We need the long rail that carries the hinges of a folding chess box, 60,000 a year. It is one side of a glued tray, 295 mm long outside and 24 mm deep, of which a 3 mm panel takes the bottom. At both ends it meets a 9 mm thick, 21 mm high rail in a 45 degree mitre, with two 2.9 x 10 mm dowels square to the joint, 9 and 18 mm above the panel's outer face.

Two hinges sit 77.5 mm either side of the middle. Each is 18 mm long, 18.8 mm over its pin heads, with the pin on the rail's outer face, level with the rim. Its knuckles have a 1.3 mm radius and its leaf reaches 7.5 mm in from the pin. Two countersunk 2 x 12 wood screws hold each leaf, 5.7 mm either side of its middle and 4.6 mm in. Each screw may see 77 N sideways. The rims of two trays must meet when shut.

The rims have to meet over the hinges, so each leaf is sunk by the knuckle's radius, 1.3 mm. The rail is pine strip, 9 x 21 mm to match its neighbours, with the grain along it, sawn to its mitres.

Each recess is 19.2 mm long, 0.4 mm more than the hinge over its pin heads. It runs right across the rail, so the router leaves no round corners to chisel out. In the same set-up come the 1.3 mm pilot holes, 12 mm deep, with 3.2 mm countersinks for the part of the screw's cone that passes through the leaf. The screws stand almost in the middle of the 9 mm, which gives them wood on both sides against the 77 N.

The dowel holes are 3 mm wide for glue and 5.2 mm deep, half a dowel and a little over. They start 6.6 mm in from the outer face, which leaves 1.9 mm of wood at their ends. A 0.4 mm chamfer eases the outer rim.

CAD program (CadQuery, mm):

```python
"""Hinge rail."""

import cadquery as cq

SIDE = 295
TRAY_H = 24
RAIL_T = 9
EASE = 0.4  # chamfer on the trays' outer edges
PANEL_T = 3  # glued over the whole frame, so that the playing face runs to the seam
DOWEL_HOLE = 3
DOWEL_DEPTH = 5.2
DOWEL_IN, DOWEL_HEIGHTS = 6.6, (9, 18)  # from the outer faces and the playing face
RAIL_SECTION = [(0, PANEL_T), (RAIL_T, PANEL_T), (RAIL_T, TRAY_H), (EASE, TRAY_H), (0, TRAY_H - EASE)]
HINGE_AT = SIDE / 2 - 70
HINGE_L = 18
LEAF_T = 0.6
HINGE_PIN_D, PIN_PLAY = 1.2, 0.2
PIN_HEAD_H = 0.4
HINGE_BORE = HINGE_PIN_D + PIN_PLAY
KNUCKLE_R = HINGE_BORE / 2 + LEAF_T  # also the depth of the recess, so that the pin lies at rim level
LEAF_HOLES = [(x, -4.6) for x in (-5.7, 5.7)]
HINGE_SCREW_L = 12
PILOT_D = 1.3
SCREW_HOLE = 3.2  # the heads lie flush: their cones pass the leaf, into a countersink of this size in the rail
RECESS_L = HINGE_L + 2 * PIN_HEAD_H + 0.4


def make_rail(length):
    """A mitred rail along X: its outer face lies on y = 0."""
    plan = [(-length / 2, 0), (length / 2, 0), (length / 2 - RAIL_T, RAIL_T), (RAIL_T - length / 2, RAIL_T)]
    rail = (
        cq.Workplane("YZ")
        .polyline(RAIL_SECTION)
        .close()
        .extrude(length / 2, both=True)
        .intersect(cq.Workplane("XY").polyline(plan).close().extrude(TRAY_H))
    )
    for end in (-1, 1):
        mitre = cq.Plane(origin=(end * (length / 2 - DOWEL_IN), DOWEL_IN, 0), xDir=(0, 0, 1), normal=(end, 1, 0))
        rail = (
            rail.copyWorkplane(cq.Workplane(mitre))
            .pushPoints([(z, 0) for z in DOWEL_HEIGHTS])
            .hole(DOWEL_HOLE, DOWEL_DEPTH)
        )
    return rail


rail = make_rail(SIDE)
for x in (-HINGE_AT, HINGE_AT):
    rail = rail.cut(cq.Workplane("XY", origin=(x, RAIL_T / 2, TRAY_H)).box(RECESS_L, RAIL_T, 2 * KNUCKLE_R))
    rail = (
        rail.copyWorkplane(cq.Workplane("XY", origin=(x, 0, TRAY_H - KNUCKLE_R)))
        .pushPoints([(along, -across) for along, across in LEAF_HOLES])
        .cskHole(PILOT_D, SCREW_HOLE, 90, HINGE_SCREW_L)
    )

result = rail
```
